A toy bee's left wing is a 0.3 mm film under a stiff spar. We need the piece beneath the film that clamps it and plugs the wing into its hinge. Datum: the film's middle plane at the hinge; x forward, y outward, mm.

- Spar: about 58 long and up to 18 wide. Along its front edge a lip 1.8 wide comes down past the film as far as y 53.
- Pins, 3 across, through all layers and glued into this piece, at (2.5, 16.5), (-2.4, 37.3) and (-8.5, 55.8).
- Hinge socket: a slot x -2.6 to 11.1, 2.2 high, just under the film. Below it a groove x 2.9 to 7.8, 2 deep, open to y -7.5. The socket's outer wall has its inner face at y 3.4.

A parent plugs the wing in by hand, and it pulls out whole at roughly 20 N. A child twists it about the hinge with 0.34 N m. The wing must not fit the other side. 100,000 a year.

Clamp and plug are one ABS moulding here: a 2 mm plate that follows the spar's outline and stays behind its lip, with three holes for the pins.

At the root the plate becomes a fork 13.5 mm wide. Slits of 1.1 mm free a 2.2 mm prong on each side, with a 0.55 mm barb. The barbs slope both ways, so the wing snaps in and pulls out again. Each prong bends about 0.45 mm over 10.8 mm, a strain of about 1.3 %, which ABS should stand repeatedly. The 20 N is to be tested.

The prongs shouldn't carry the twist. A rib 4.7 mm wide and 2 mm deep runs under the fork into the groove, and on along the wing to y 33. With the tongue above it, it takes 0.34 N m at about 25 MPa. It lies 1.1 mm off the fork's middle, so the wing fits its own side only.

The part in CadQuery (millimetres):

```python
"""Left strip."""

import math
import cadquery as cq

HINGE_Y = 18.5
HINGE_Z = 59
POCKET_Y = 4.2
WING_AT, WING_RISE = (-14, HINGE_Y, 61.3), 22
FILM_IN_HINGE_Y = (WING_AT[1] - HINGE_Y) * math.cos(math.radians(WING_RISE)) + (WING_AT[2] - HINGE_Z) * math.sin(math.radians(WING_RISE))
FILM_T = 0.3
STRIP_T = 2
SPAR = [(-3.6, 4.7), (-5.6, 20), (-8.5, 35), (-11.8, 46), (-13.9, 55.5), (-12, 60.8), (-6.6, 61.8), (-1.6, 56.6), (4, 43), (9.5, 27), (13, 14), (14.7, 3.6)]
LIP_W, LIP_END = 1.8, 53
PEGS = [(2.5, 16.5), (-2.4, 37.3), (-8.5, 55.8)]
PEG_D = 3
FORK_X, FORK_Y, PRONG_W, FORK_SLIT, FORK_BARB = (-2.5, 11), (-1.6, 13.5), 2.2, 1.1, 0.55
KEEL_X, KEEL_T, KEEL_NOSE, KEEL_END = (3, FORK_X[1] - PRONG_W - FORK_SLIT), 2, -6.7, (0, 33)


def about(middle, width):
    return middle - width / 2, middle + width / 2


def film_side():
    return cq.Workplane("XY", origin=(0, 0, -FILM_T / 2))


def make_left_strip():
    """Its barbs slope both ways, so that the wing plugs in and pulls out by hand."""
    (left, right), (tip, root) = FORK_X, FORK_Y
    catch, under = POCKET_Y - FILM_IN_HINGE_Y - 0.05, -FILM_T / 2 - STRIP_T
    barb = [(-0.5, tip), (FORK_BARB, catch - 0.9), (FORK_BARB, catch - 0.35), (0, catch), (0, root + 1)]
    keel = [(KEEL_X[0], KEEL_NOSE + 1), (KEEL_X[0] + 0.5, KEEL_NOSE), (KEEL_X[1] - 0.5, KEEL_NOSE), (KEEL_X[1], KEEL_NOSE + 1), (KEEL_X[1], PEGS[0][1]),
            *((x, KEEL_END[1]) for x in about(KEEL_END[0], 4)[::-1]), (0.8, root + 1), (KEEL_X[0], root - 3)]

    spar = film_side().spline(SPAR).close().extrude(-STRIP_T)
    lip = film_side().rect(60, 2 * LIP_END + 0.4).extrude(-STRIP_T).cut(spar.translate((-LIP_W - 0.15, 0, 0)))
    plate = spar.cut(film_side().rect(60, 2 * root).extrude(-STRIP_T)).cut(lip)

    fork = (
        film_side()
        .polyline([(right + x, y) for x, y in barb] + [(left - x, y) for x, y in barb[::-1]])
        .close()
        .extrude(-STRIP_T)
    )
    slits = (
        film_side()
        .pushPoints([(x, (tip + root) / 2 - 1) for x in (left + PRONG_W + FORK_SLIT / 2, right - PRONG_W - FORK_SLIT / 2)])
        .slot2D(root - tip + 2, FORK_SLIT, 90)
        .extrude(-STRIP_T)
    )
    rib = cq.Workplane("XY", origin=(0, 0, under)).polyline(keel).close().extrude(-KEEL_T)

    return (
        plate.union(fork)
        .cut(slits)
        .union(rib)
        .copyWorkplane(cq.Workplane("XY"))
        .pushPoints(PEGS)
        .hole(PEG_D + 0.06)
    )


result = make_left_strip()
```
